This is the upper shell of a tabletop air-pump unit, 20,000 a year. With the datum on the table under the unit's middle, its face passes 64.6 mm up and rises 5 degrees to the rear. The lower shell measures 180 x 130 mm with 35 mm corners; its trimmed edge lies 5 mm below the face and dips to about 28 mm in the middle of the front. Screws of 2.9 x 13 mm come up through 2.5 mm floors at x ±71, y ±42, in sockets 6.3 mm wide whose floors lie 17 mm below the face. The shell carries a display of 120 x 78 x 4.5 mm under a 1.5 mm lens of 168 x 111 mm with a separate border round it, and two boards hung with their backs at z 47.6, on 2.2 mm screws 88 x 30 mm apart, centred on y ±20. The display's lead leaves downward at x -20.

One ABS moulding can hold the display, lens and boards, so the whole top is built on the bench and closed with four screws. The flank is 2.5 mm thick. At the sides and rear it stands about 2 to 3 mm inside the lower shell's outline. In front it starts about 0.7 mm inside at the bottom of the dip, and draws in to about 6.5 mm at the face. It follows that shell's edge down into the front dip.

The face is stepped. A ledge 2.6 mm down takes the lens's border, and a raised seat 1.8 mm down takes the lens. Below it a sunk tray holds the display with about 0.7 mm of play a side, its floor 6.3 mm under the face. The mould's cavity forms the tray, so it needs no slide.

Four 6 mm bosses reach down into the lower shell's sockets and locate the two shells. Their 2.3 mm pilots give each screw 13 - 2.5 = 10.5 mm of grip. Eight 4.8 mm bosses under the tray carry the boards, and a 16 x 6 mm opening in its floor passes the lead.

The part in build123d (millimetres):

```python
"""Frame."""

import functools
import math
from build123d import *

UNDER = (Align.CENTER, Align.CENTER, Align.MAX)
CUT = Mode.SUBTRACT
LENGTH, WIDTH = 180, 130  # at the body's rim
LONG_BOW, SHORT_BOW, CORNER = 450, 300, 35  # radii of the plan
DRAFT, POST_DRAFT = 2, 0.6
WALL = 2.5
RIM_Z = 57
TOP_Z, SLOPE = 64.6, 5  # the face leans toward the user
TOP = Pos(0, 0, TOP_Z) * Rot(SLOPE, 0, 0)
RIM_DEPTH = 7
NOTCH = [(56, 7, 5), (47, 24, 7), (0, 33, 150)]  # half of the front notch: x, depth, radius
TRIM_H = 2
BROW, BROW_ROWS = (4.4, 3), [(18, 0), (32, 0.4), (46, 2.2), (60, 5), (74, 7)]  # how far the face is drawn in, front and rear; the same for the front by height
FRAME_INSET = 2.2
LEDGE_DEPTH = 2.6
SEAT_DEPTH = 1.8
LENS_INSET = 5.8
LENS_PLAY = 0.3
DISPLAY = (120, 78, 4.5)
DISPLAY_ROOM = 0.7
DISPLAY_DEPTH = SEAT_DEPTH + DISPLAY[2]
WELLS = [(x, y) for x in (-71, 71) for y in (-42, 42)]  # closing screws, from below
WELL_DEPTH = 17
BOSS_D = 6
PILOT = 2.3
SMALL_BOSS_D, SMALL_PILOT = 4.8, 1.7  # for 2.2 tapping screws
BOARD_Z = 47.6
BOARD_HOLES = [(x, y) for x in (-44, 44) for y in (-15, 15)]
CONTROL_Y, POWER_Y = -20, 20
LINK_WAYS, LINK_X = 14, -25  # the lead between the boards
CONTROL_PLUGS = {"J1": (LINK_WAYS, LINK_X, 11), "J2": (6, 20, 11), "J3": (2, 40, 0)}


def tan(degrees):
    return math.tan(math.radians(degrees))


def turned(outline, axis=Axis.Z):
    """A round solid from (radius, height) corners."""
    with BuildPart() as part:
        with BuildSketch(Plane.XZ):
            Polygon(*(outline if axis == Axis.Z else [p[::-1] for p in outline]), align=None)
        revolve(axis=axis)
    return part.part


def post(d, z0, z1):
    """A drafted post, d across at z1, wider toward z0."""
    return turned([(0, z0), (d / 2 + abs(z1 - z0) * tan(POST_DRAFT), z0), (d / 2, z1), (0, z1)])


def pilot(d, mouth, end):
    """A drafted hole for a tapping screw, d across behind its lead-in."""
    lead = math.copysign(0.3, end - mouth)
    return turned([(0, mouth), (d / 2 + 0.3, mouth), (d / 2, mouth + lead), (d / 2 - abs(end - mouth) * tan(POST_DRAFT), end), (0, end)])


def rib(x, y, length, width, z0, z1):
    """A drafted rib, of these sizes at z1, wider toward z0."""
    grow = 2 * abs(z1 - z0) * tan(POST_DRAFT)
    with BuildPart() as part:
        for z, more in ((z0, grow), (z1, 0)):
            with BuildSketch(Plane((x, y, z))):
                Rectangle(length + more, width + more)
        loft(ruled=True)
    return part.part


def plan_corner(half_width, bow, inset):
    """Where a corner's arc leaves the long side, and where it meets the short one."""
    long_centre, short_centre = Vector(0, half_width - bow), Vector(LENGTH / 2 - SHORT_BOW, 0)
    a, b, apart = bow - CORNER, SHORT_BOW - CORNER, (short_centre - long_centre).length
    along, aim = (a * a - b * b + apart * apart) / (2 * apart), (short_centre - long_centre).normalized()
    corner = long_centre + aim * along + Vector(aim.Y, -aim.X) * math.sqrt(a * a - along * along)
    return [corner + (corner - c).normalized() * (CORNER - inset) for c in (long_centre, short_centre)]


def plan(inset, front=0, rear=0):
    """The housing's outline: four bowed sides and four corners. A long side that is drawn in is straighter."""
    halves = [(WIDTH / 2 - brow, LONG_BOW / (1 - brow / 8)) for brow in (rear, front)]
    corners = [plan_corner(*half, inset) for half in halves]
    with BuildSketch() as outline:
        with BuildLine():
            for s, (_, bow), (p, q), (other_p, other_q) in zip((1, -1), halves, corners, corners[::-1]):
                RadiusArc((-s * p.X, s * p.Y), s * p, bow - inset)
                RadiusArc(s * p, s * q, CORNER - inset)
                RadiusArc(s * q, (s * other_q.X, -s * other_q.Y), SHORT_BOW - inset)
                RadiusArc((s * other_q.X, -s * other_q.Y), (s * other_p.X, -s * other_p.Y), CORNER - inset)
        make_face()
    return outline.sketch


def hood(inset):
    """The black frame's flank, which rounds back toward the face in front."""
    with BuildPart() as part:
        loft([Pos(0, 0, z) * plan(FRAME_INSET + inset - (RIM_Z - z) * tan(DRAFT), brow) for z, brow in BROW_ROWS])
    return part.part


def below_face(depth):
    with BuildPart() as part:
        with Locations(TOP * Pos(0, 0, -depth)):
            Box(300, 260, 120, align=UNDER)
    return part.part


@functools.cache
def below_rim(rise):
    """All that lies under the body's edge, which dips into the front notch, when that edge is moved up by rise."""
    corners = [(-150, RIM_DEPTH, 0), *((-x, d, r) for x, d, r in NOTCH), *NOTCH[-2::-1], (150, RIM_DEPTH, 0), (150, -20, 0), (-150, -20, 0)]
    with BuildPart() as part:
        add(below_face(RIM_DEPTH - rise))
        with BuildSketch(Plane(TOP * Pos(0, -25, 0) * Rot(90, 0, 0))) as air:
            Polygon(*[(x, -d) for x, d, _ in corners[::-1]], align=None)
            for x, d, r in corners:
                if r:
                    fillet(air.vertices().sort_by_distance((x, -d, 0))[0], r)
            if rise:
                offset(amount=-rise, kind=Kind.INTERSECTION)
            Rectangle(160, 100, mode=Mode.INTERSECT)
        extrude(amount=120, mode=CUT)
    return part.part


def face_z(y):
    return TOP_Z + y * tan(SLOPE)


def display_pocket(grow):
    """The sunk tray that the display lies in, grown all round."""
    with BuildPart() as pocket:
        add(rib(0, 0.3, DISPLAY[0] + 2 * (DISPLAY_ROOM + grow), DISPLAY[1] + 2 * (DISPLAY_ROOM + grow) - 0.2, 75, 50))
        add(below_face(DISPLAY_DEPTH + grow), mode=CUT)
    return pocket.part


@functools.cache
def make_frame():
    with BuildPart() as room:
        add(hood(WALL))
        add(below_face(LEDGE_DEPTH + WALL - 0.6), mode=Mode.INTERSECT)
    with BuildPart() as tray:
        add(display_pocket(WALL))
        add(below_face(LEDGE_DEPTH + 1), mode=Mode.INTERSECT)
    with BuildPart() as frame:
        add(hood(0))
        add(below_face(LEDGE_DEPTH), mode=Mode.INTERSECT)
        extrude(TOP * Pos(0, 0, -SEAT_DEPTH) * plan(LENS_INSET - LENS_PLAY + 0.15, *BROW), amount=-1)  # the lens's seat, which also locates the border round the lens
        add(below_rim(TRIM_H), mode=CUT)
        add(room.part, mode=CUT)
        add(tray.part)
        add(display_pocket(0), mode=CUT)
        for x, y in WELLS:
            with Locations((x, y, 0)):
                add(post(BOSS_D, face_z(y) - 3.2, face_z(y) - WELL_DEPTH))
                add(pilot(PILOT, face_z(y) - WELL_DEPTH, face_z(y) - 4.2), mode=CUT)
        for x, y in [(x, y + row) for x, y in BOARD_HOLES for row in (CONTROL_Y, POWER_Y)]:
            with Locations((x, y, 0)):
                add(post(SMALL_BOSS_D, face_z(y) - DISPLAY_DEPTH - 1, BOARD_Z))
                add(pilot(SMALL_PILOT, BOARD_Z, face_z(y) - DISPLAY_DEPTH - 1.5), mode=CUT)
        with Locations((-CONTROL_PLUGS["J2"][1], 0, TOP_Z - DISPLAY_DEPTH)):  # the display's plug passes here
            Box(16, 6, 8, mode=CUT)
    return frame.part


result = make_frame()
```
